A pool robot drives itself with a water jet from either end. Each outlet needs a flap that the jet pushes open and that closes when its pump stops, so that the other pump can't suck water in there. No spring, please, and no tools to fit it.

Measure from the hinge axis, which is horizontal and 2.8 mm in front of the outlet wall. The wall leans back by 4° at the top. The outlet grille is 54 mm wide and runs from 8.8 to 33.8 mm below the axis. Two hooks on the wall carry the flap: each 6.4 mm wide, centred 11.2 mm from the middle, 3.9 mm in outer radius, with a 3.4 mm bore and a 2.65 mm mouth facing down. The recess floor is 51 mm below the axis.

The jet is 80 L/min and pushes with about 2 N. The flap must stop at 80°, or it may not fall back. It is in full view and full sun. Make 100,000 a year.

Weight and the other pump's suction do the closing. The wall's 4° lean helps, because a flap hung from the top rests against it. ASA keeps its colour in the sun and is slightly denser than water, so it doesn't float open. It is injection moulded with the parting line round its edge.

The plate is 63 x 36 mm and covers the grille by 4.5 mm at each side and 4 mm below. It is 3.4 mm thick in the middle and bevelled toward the edges.

The top edge is notched, 7.2 mm wide, round each hook. A lug outside each notch carries a 3 mm pin that points inward through the hook's full width. It has 0.4 mm of play in the bore and snaps past the 2.65 mm mouth.

Each lug ends in a small horn above the axis. It swings back as the flap opens and meets the wall, so the stop needs no extra part. The wall also pushes the pins 0.2 mm forward in their bores, so the horn stands 3.26 mm above the axis and stops the flap at 80° with the pins there. A horn of 3.05 mm would do so only with centred pins. With the pins forward it would let the flap open to about 87.5°, which is 7.5° too far.

CAD program (FreeCAD, mm):

```python
"""Outlet flap. Hangs from its pins, which lie on the x axis; its face is toward -y."""

import math
import FreeCAD as App
import Part
from FreeCAD import Vector

HINGE_OUT = 2.8
HOOK_X = 11.2
HOOK_W = 6.4
HOOK_R = 3.9
FLAP_W, FLAP_H, FLAP_ARCH, FLAP_T, FLAP_R, FLAP_GAP = 63, 36, 2.5, 3.4, 4.5, 1.8
FLAP_PIN_D, FLAP_LUG_W, FLAP_LUG_R, FLAP_STEP, FLAP_OPEN = 3, 4.2, 2.4, 1.2, 80
FLAP_PLAY = 0.2  # the wall pushes the pins this far forward in their bores


def flap_outline(out, less):
    half, top, bottom = FLAP_W / 2 - less, -FLAP_GAP - less, -FLAP_GAP - FLAP_H + less
    r = FLAP_R - less / 2

    # the arch, and the top corner rounds that touch it from inside
    arch_r = (half**2 + FLAP_ARCH**2) / (2 * FLAP_ARCH)
    arch_z = top - arch_r
    corner_x = half - r
    corner_z = arch_z + math.sqrt((arch_r - r)**2 - corner_x**2)
    turn = math.atan2(corner_z - arch_z, corner_x)
    end_x, end_z = arch_r * math.cos(turn), arch_z + arch_r * math.sin(turn)
    mid_x, mid_z = corner_x + r * math.cos(turn / 2), corner_z + r * math.sin(turn / 2)
    k = r * (1 - math.sqrt(0.5))

    def p(x, z):
        return Vector(x, HINGE_OUT - out, z)

    edges = [
        Part.LineSegment(p(-half, corner_z), p(-half, bottom + r)),
        Part.Arc(p(-half, bottom + r), p(-half + k, bottom + k), p(-half + r, bottom)),
        Part.LineSegment(p(-half + r, bottom), p(half - r, bottom)),
        Part.Arc(p(half - r, bottom), p(half - k, bottom + k), p(half, bottom + r)),
        Part.LineSegment(p(half, bottom + r), p(half, corner_z)),
        Part.Arc(p(half, corner_z), p(mid_x, mid_z), p(end_x, end_z)),
        Part.Arc(p(end_x, end_z), p(0, top), p(-end_x, end_z)),
        Part.Arc(p(-end_x, end_z), p(-mid_x, mid_z), p(-half, corner_z)),
    ]
    return Part.Wire([e.toShape() for e in edges])


lug_x, a, r = HOOK_X + HOOK_W / 2 + 0.3, math.radians(FLAP_OPEN), FLAP_LUG_R
horn = (HINGE_OUT + FLAP_PLAY + FLAP_STEP * math.cos(a)) / math.sin(a)  # meets the wall when the flap is open
lug = [(-FLAP_STEP, horn), (-FLAP_STEP, FLAP_STEP + 0.1), (-r, FLAP_STEP), (-r, -6.6), (0.5, -6.8), (r - 0.3, -4), (r - 0.3, 1.6), (0.8, 2.55)]

flap = Part.makeLoft([flap_outline(out, less) for out, less in ((0, 0), (1.7, 0.1), (2.6, 1.1), (FLAP_T, 3.6))], True, True)

notch_w, notch_d, notch_h = HOOK_W + 0.8, 4 * FLAP_T, 2 * HOOK_R + 0.8
for side in (1, -1):  # notches for the hooks
    corner = Vector(side * HOOK_X - notch_w / 2, -notch_d / 2, -notch_h / 2)
    flap = flap.cut(Part.makeBox(notch_w, notch_d, notch_h, corner))

for side in (1, -1):
    points = [Vector(side * lug_x, y, z) for y, z in lug]
    face = Part.Face(Part.makePolygon(points + points[:1]))
    flap = flap.fuse(face.extrude(Vector(side * FLAP_LUG_W, 0, 0)))
    pin = Part.makeCylinder(FLAP_PIN_D / 2, HOOK_W + 0.9, Vector(side * (lug_x + 0.6), 0, 0), Vector(-side, 0, 0))
    flap = flap.fuse(pin)

result = flap.removeSplitter()
Part.show(result)
```
